This piece closes the rear of a small servo motor, holds the shaft's fixed bearing and carries the encoder. Datum: the housing's rear face, backward positive; x to the right and y up, seen from behind.

- Housing: 40 square, with the upper right and lower left corners cut back to 12.8 from the centre planes, so that the motor's M4 mounting screws can pass; this piece keeps to the same outline. 37.2 bore in front; two M2 screws at (-17.2, 12) and (17.2, -12); a 2 mm dowel at (12.2, -17.3).
- Encoder cap: a moulded part with a 37.2 bore, seated at +4, held by M2 screws into this piece at (-16.7, 16.7), (16.7, -16.7) and at radius 20.7, 32° and 212°. It covers the two housing screws.
- Bearing: 17 x 6, from -1.85 to +4.15; a flat retainer, 1 mm thick, on M2 x 5 screws at radius 10.5, 30°, 150° and 270° clamps it.
- Encoder spacer: foot 32.85 across at +4, with M2 screws at radius 11.4, 90°, 210° and 330°.
- Loads: 41 N radial and 79 N axial.
- Both joints must keep out water to IP67, with O-rings of 1 mm cord.
- 50,000 a year.

Everything here hangs on one axis: two bores to close, a bearing to centre and an encoder to locate. A die-cast A380 plate, turned on both sides, does all of it.

- Each side has a 3 mm spigot with an O-ring groove 35.6 across. In a 37.2 bore the 1 mm cord is squeezed to 0.8.
- The front spigot is 37.16, close enough to centre the bearing. The rear one is 37.06, because the moulded cap varies more.
- The bearing seat is 5.85 deep for a 6 mm ring, so the ring stands 0.15 proud and the retainer clamps the bearing, not the plate.
- A 1.2 mm lip with a 14 mm bore stops the bearing in front.
- The seat's boss reaches forward into the motor, so the plate itself is only 4 mm thick. That is enough for tapped M2 holes, but the retainer's three are blind: they end 4 mm deep on the boss and its fillet. M2 x 5 screws go 3.85 deep and leave the tap only 0.15 to run out, where it needs about 1, so they jam before they clamp the bearing. The retainer's designer is therefore asked for M2 x 4 screws, which go 2.85 deep and leave 1.15.
- The two housing screws are sunk 1.6 mm, so the cap lies flat over them.

CAD program (CadQuery, mm):

```python
"""Rear shield."""

import math
import cadquery as cq

FRAME = 40
CORNER_R = 1.8
HOUSING_L = 50
RELIEF, RELIEF_R = 12.8, 4  # corner reliefs behind the mounting holes: distance from the centre planes, root radius
RELIEF_EDGE_R = 0.6
LEAD_IN = 0.3
CORE_DRAFT = 3
MOUTH_D = 37.2  # seal bores of housing and cap
M2 = 2
M2_CLEAR = 2.2
SHIELD_T = 4
SHIELD_DRAFT = 1.5
SPIGOT_L, SPIGOT_BORE = 3, 33
FRONT_SPIGOT_D = MOUTH_D - 0.04
REAR_SPIGOT_D = MOUTH_D - 0.14  # into the moulded cap
O_RING_GROOVE_D = 35.6
O_RING_GROOVE_W = 1.4
O_RING_Z = 1.4  # middle of each groove from the shield's face
LIP_T, LIP_D = 1.2, 14  # lip in front of the rear bearing
REAR_BOSS_D = 20.4
SHIELD_SCREWS = [(-17.2, 12), (17.2, -12)]  # sunk under the cap
SHIELD_SINK_D, SHIELD_SINK = 3.8, 1.6
DOWEL_AT = (12.2, -17.3)
DOWEL_D = 2
CORNER_SCREW = 16.7
EAR_R, EAR_ANGLE = 20.7, 32
SEAT_PLAY = 0.01
REAR_BEARING = (6, 17, 6)  # 606-2RS, fixed
BEARING_PROUD = 0.15  # its outer ring stands out of the shield, so that the retainer clamps it even 0.12 under width (ISO 492)
RETAINER_R, RETAINER_ANGLES = 10.5, (30, 150, 270)  # blind on the bearing's boss, 4 deep: for screws M2 x 4
BOARD_SCREW_R, BOARD_SCREW_ANGLES = 11.4, (90, 210, 330)
HALF = FRAME / 2
CAP_Z = HOUSING_L + SHIELD_T
REAR_BEARING_Z = CAP_Z + BEARING_PROUD - REAR_BEARING[2]
REAR_SEAT_D = REAR_BEARING[1] + SEAT_PLAY


def polar(r, angle):
    return (r * math.cos(math.radians(angle)), r * math.sin(math.radians(angle)))


def tan(angle):
    return math.tan(math.radians(angle))


CAP_SCREWS = [(-CORNER_SCREW, CORNER_SCREW), (CORNER_SCREW, -CORNER_SCREW), polar(EAR_R, EAR_ANGLE), polar(EAR_R, EAR_ANGLE + 180)]
RETAINER_SCREWS = [polar(RETAINER_R, a) for a in RETAINER_ANGLES]
BOARD_SCREWS = [polar(BOARD_SCREW_R, a) for a in BOARD_SCREW_ANGLES]


def rounded(points, rounds):
    """A closed polygon as a sketch; rounds are (point, radius) pairs."""
    sketch = cq.Sketch().polygon([*points, points[0]])
    for point, radius in rounds:
        sketch = sketch.vertices(cq.selectors.NearestToPointSelector((*point, 0))).fillet(radius).reset()
    return sketch


def turned(points, rounds=()):
    """A solid of revolution about z through (radius, z) points; rounds are (point, radius) pairs."""
    return cq.Workplane("XZ").placeSketch(rounded(points, rounds)).revolve(360, (0, 0, 0), (0, 1, 0))


def body_outline(relief=RELIEF, root_r=RELIEF_R):
    """The body's square, relieved at the two corners that hold the mounting screws."""
    half = [(HALF, -HALF), (HALF, relief), (relief, relief), (relief, HALF)]
    radii = [CORNER_R, RELIEF_EDGE_R, root_r, RELIEF_EDGE_R]
    points = [*half, *[(-x, -y) for x, y in half]]
    return rounded(points, list(zip(points, radii * 2)))


def end_plate(thickness, angle):
    """A plate of the body's outline, with draft."""
    return cq.Workplane("XY").placeSketch(body_outline()).extrude(thickness, taper=angle)


def spigot_profile(d, face, way):
    """(radius, z) points of one of the shield's spigots, from its root outside, over the O-ring's groove, to its tip."""
    r, groove = d / 2, O_RING_GROOVE_D / 2
    near, far = O_RING_Z - O_RING_GROOVE_W / 2, O_RING_Z + O_RING_GROOVE_W / 2
    return [(x, face + way * z) for x, z in [(r, 0), (r, near), (groove, near), (groove, far), (r, far), (r, SPIGOT_L - LEAD_IN), (r - LEAD_IN, SPIGOT_L)]]


def shield_front(outside):
    """The front spigot and the bearing's boss, with the cored hollow between them; outside: the spigot's points from root to tip."""
    bore, boss, lip_z, taper = SPIGOT_BORE / 2, REAR_BOSS_D / 2, REAR_BEARING_Z - HOUSING_L - LIP_T, tan(CORE_DRAFT)
    tip = outside[-1][1]
    return turned([(0, 1), (outside[0][0], 1), *outside, (bore - tip * taper, tip), (bore, 0), (boss, 0), (boss + lip_z * taper, lip_z), (0, lip_z)], [((bore, 0), 1), ((boss, 0), 1)])


bore, seat, seat_z = SPIGOT_BORE / 2, REAR_SEAT_D / 2, REAR_BEARING_Z - HOUSING_L
lip_z = seat_z - LIP_T
shield = (
    end_plate(SHIELD_T, SHIELD_DRAFT)
    .union(shield_front(spigot_profile(FRONT_SPIGOT_D, 0, -1)))
    .union(turned([*spigot_profile(REAR_SPIGOT_D, SHIELD_T, 1), (bore + LEAD_IN, SHIELD_T + SPIGOT_L), (bore, SHIELD_T + SPIGOT_L - LEAD_IN), (bore, SHIELD_T)]))
    .cut(turned([(0, lip_z), (LIP_D / 2, lip_z), (LIP_D / 2, seat_z), (seat, seat_z), (seat, SHIELD_T - LEAD_IN), (seat + LEAD_IN, SHIELD_T), (0, SHIELD_T)]))
)
shield = (
    shield.copyWorkplane(cq.Workplane("XY", origin=(0, 0, SHIELD_T)))
    .pushPoints([*CAP_SCREWS, *RETAINER_SCREWS, *BOARD_SCREWS])
    .hole(M2, SHIELD_T)
    .pushPoints([DOWEL_AT])
    .hole(DOWEL_D + 0.04, SHIELD_T)
    .pushPoints(SHIELD_SCREWS)
    .cboreHole(M2_CLEAR, SHIELD_SINK_D, SHIELD_SINK, SHIELD_T)
)

result = shield
```
